This spring is the only power source of a walking tin toy. Positions are from the winding arbor's axis, seen from the toy's left.

- It gives at least 12 N mm at the end of the walk and takes three more turns, with at most 45 N mm at full wind.
- Winding is clockwise as seen from the right.
- Inner anchor: a lip on the hub with a round nose of 0.775 mm radius, centred 2.275 mm above the axis. A 0.25 mm gap lies under the lip, next to the arbor's flat. The hub is 5.6 mm across.
- Outer anchor: a fixed pillar, 1.6 mm across, 4.5 mm forward and 9.5 mm below.
- Room: 6.0 mm along the arbor. Another shaft's surface is 8.8 mm from the axis, behind and below.
- A user may turn on with 400 N mm once it will wind no further.
- Oiled, indoors; 50,000 a year.

Three useful turns within an 8.8 mm radius call for a spiral of thin strip. I use spring steel, 0.2 × 5 mm, in about twelve coils at 0.44 mm pitch. With 460 mm working, the rate is 2π × 206,000 × 5 × 0.2³ / 12 / 460 = 9.4 N mm a turn. The walk then ends at 1.3 turns of tension, and three more give 40 to 43 N mm.

The program draws the spring run down in the toy, with 0.8 of a turn still in it, so its free form must have 0.8 of a turn less than drawn. The walk ends 0.5 turns above the drawn shape, and full wind is 3.5 turns above it. Packed solid on the hub, the strip makes about 16.2 coils against 12.5 as drawn, so 3.7 turns are there.

At 43 N mm the bending stress is 43 / 0.0333 = 1,290 MPa, which needs hardened strip.

The inner end is a half-round hook over the lip. Its 0.9 mm leg lies in the gap beside the arbor, so it cannot open. The outer end runs straight for 4.5 mm and curls 300 degrees round the pillar with 0.1 mm of play. The width leaves room to slide at both sides.

Whether hook and curl hold 400 N mm is to be tested.

CAD program (FreeCAD, mm):

```python
"""Mainspring. Run down in the toy, with 0.8 of a turn still in it: a hook whose leg is shut in between arbor and hub, half turns that open clockwise, and a curl round the pillar."""

import FreeCAD as App
import Part
from FreeCAD import Vector
from math import cos, radians, sin

PLAY = 0.1
SQUARE = 2.5
HOOK_R = 0.9
HOOK_LEG = 0.9
SPRING_T = 0.2
SPRING_W = 5.0
SPRING_INNER_R, SPRING_PITCH, SPRING_COILS = 3.3, 0.44, 12
SPRING_TAIL = 4.5
SPRING_CURL = 300.0
PILLAR_D = 1.6


def polar(r, angle, centre=(0, 0)):
    return Vector(centre[0] + r * cos(radians(angle)), centre[1] + r * sin(radians(angle)), 0)


SPRING_OUTER_R = SPRING_INNER_R + SPRING_COILS * SPRING_PITCH
CURL_R = (PILLAR_D + PLAY + SPRING_T) / 2
HOOK_LEG_V = (SQUARE + SPRING_T + PLAY / 2) / 2
HOOK = (0, HOOK_LEG_V + HOOK_R)
SPRING_RADII = [HOOK[1] + HOOK_R] + [SPRING_INNER_R + k * SPRING_PITCH / 2 for k in range(2 * SPRING_COILS + 1)]

curl = (-SPRING_TAIL, -SPRING_OUTER_R - CURL_R)


def side(d):
    """Edges of one side of the strip, d outward from its middle line."""
    leg_y = HOOK_LEG_V - d
    tail_y = -SPRING_OUTER_R - d
    edges = [Part.makeLine(Vector(HOOK_LEG, leg_y, 0), Vector(0, leg_y, 0))]
    edges.append(Part.Arc(*[polar(HOOK_R + d, angle, HOOK) for angle in (270, 180, 90)]).toShape())
    radii = [r + d for r in SPRING_RADII]
    for k, (a, b) in enumerate(zip(radii, radii[1:])):
        way = (-1) ** k
        edges.append(Part.Arc(
            Vector(0, way * a, 0),
            Vector(way * (a + b) / 2, way * (a - b) / 2, 0),
            Vector(0, -way * b, 0),
        ).toShape())
    edges.append(Part.makeLine(Vector(0, tail_y, 0), Vector(-SPRING_TAIL, tail_y, 0)))
    edges.append(Part.Arc(*[polar(CURL_R - d, 90 + share * SPRING_CURL, curl) for share in (0, 0.5, 1)]).toShape())
    return edges


t = SPRING_T / 2
leg_end = Part.makeLine(Vector(HOOK_LEG, HOOK_LEG_V + t, 0), Vector(HOOK_LEG, HOOK_LEG_V - t, 0))
curl_end = Part.makeLine(polar(CURL_R - t, 90 + SPRING_CURL, curl), polar(CURL_R + t, 90 + SPRING_CURL, curl))
outline = Part.Wire(side(t) + [curl_end] + side(-t)[::-1] + [leg_end])

result = Part.Face(outline).extrude(Vector(0, 0, SPRING_W))
Part.show(result)
```
